Two inductive limit switches ride on a carriage that crosses a steel bridge, and they need a target to watch. Each must see it all through the 1,270 mm travel and lose it 3 mm past its own end.

Datum is the middle of the bridge's front face. The switches are 438 mm apart. At the left end of travel the left one is at −854 mm; at the right end the right one is at +854 mm. Their 12 mm square sensing faces run nominally 19.5 mm in front of the bridge face. The bridge is welded and not machined; the carriage's rails lie true on an epoxy bed that may come out 3 mm thicker or thinner, so the distance can be anything from 16.5 to 22.5 mm. They detect steel within 4 mm and must not respond to the bridge itself. Rubber stops begin at ±888 mm. There is dust, but no load. One per machine, 12 a year.

The target has to be magnetic, straight and long, with clean ends. Bright mild steel flat, 10 × 12 mm, sawn to length, gives all of that without machining.

Its length is 1,270 + 438 + 2 × 3 = 1,714 mm, so it ends at ±857 mm. The middle of each switch passes the strip's end 3 mm beyond its travel. The strip itself stays 31 mm short of the rubber stops.

A strip 18 mm thick, welded straight to the bridge, leaves a nominal 1.5 mm gap to the sensing faces, inside the 4 mm range, but not enough room for an uneven weldment. Where the rails' bed is 3 mm thinner, the switches run into such a strip by 1.5 mm; where it is 3 mm thicker, the gap is 4.5 mm and they lose it. So the strip is 12 mm thick, and is not welded but bedded on the bridge in steel-filled epoxy once the rails are set, with its face held 1.5 mm from the switches all along. For that it hangs from straightedges laid across the rails, whose tops lie 21 mm in front of the sensing faces, on spacers of 21 + 1.5 = 22.5 mm. The epoxy under it comes out 3 to 9 mm thick and takes up the unevenness. A thinner strip would only need more epoxy. Past its end a switch faces the bridge from at least 16.5 mm and lets go.

The part in CadQuery (millimetres):

```python
"""Switch strip. Its length runs along Y, with the middle at Y = 0; its back is at Z = 0, and Z points away from the bridge.
Between its back and the bridge lie 3 to 9 of epoxy, nominally 6."""

import cadquery as cq

OVERRUN = 3
Y_TRAVEL = 1270
Y_SWITCH_X = (-192, 246)
STRIP_L, STRIP_W, STRIP_T = Y_TRAVEL + Y_SWITCH_X[1] - Y_SWITCH_X[0] + 2 * OVERRUN, 10, 12


result = cq.Workplane("XY").rect(STRIP_W, STRIP_L).extrude(STRIP_T)
```
